A pivot pin is wanted for the joint between a gripper's link and its jaw. Measure from the middle of the joint along the pin.

The jaw takes up 7 mm each way, and turns on the pin in two polymer bushes sized to 6.02 mm. Outside it stand the link's two legs, from 7.1 to 11 mm each way, bored 6.00 mm. The pin should sit firmly in the legs and let the jaw turn through 59°.

When one finger does all the work, the pin carries about 630 N from jaw to legs. The joint is open to air, dust and hands, and gets no grease. The pin must not wander out, yet a fitter has to be able to take it out at the bench. Quantity: 2,000 a year.

A polymer bush wants a hard, smooth and rust-free partner, since nothing here is greased. I use stainless 420, hardened to 52 HRC and ground to 6 mm. That gives a push fit in the legs and 0.02 mm of play in the bushes.

Each bush passes half the load to a leg about 5 mm further out: 315 N × 5 mm / 21 mm³ = 75 MPa in bending, which is little for this steel.

A circlip at each end keeps the pin in and comes off with pliers. The grooves are 5.7 mm across and 0.8 mm wide, with their inner edges 22.2 mm apart, so the 22 mm link fits between the rings. The pin is 25.6 mm long and leaves 0.9 mm of steel outside each groove. The ends have 0.3 mm chamfers to lead it through the bushes.

The grooves are turned before hardening; grinding and passivating follow.

The model, in build123d:

```python
"""Jaw pin."""

from build123d import *

PIN_D = 6
LEAD_IN = 0.3
TIP_D = 22
SIDE_PLAY = 0.2
CLIP_6 = dict(groove=5.7, slot=0.8, t=0.7, lug=2.7, back=1.3, gap=1.5)  # DIN 471 6 x 0.7
JAW_PIN_L = 25.6

with BuildPart() as pin:
    Cylinder(PIN_D / 2, JAW_PIN_L)
    chamfer(pin.edges().filter_by(GeomType.CIRCLE), LEAD_IN)
    with BuildSketch(Plane.XZ):
        with Locations(*[(CLIP_6["groove"] / 2, side * (TIP_D + SIDE_PLAY + CLIP_6["slot"]) / 2) for side in (1, -1)]):
            Rectangle(1, CLIP_6["slot"], align=(Align.MIN, Align.CENTER))
    revolve(axis=Axis.Z, mode=Mode.SUBTRACT)

result = pin.part
```
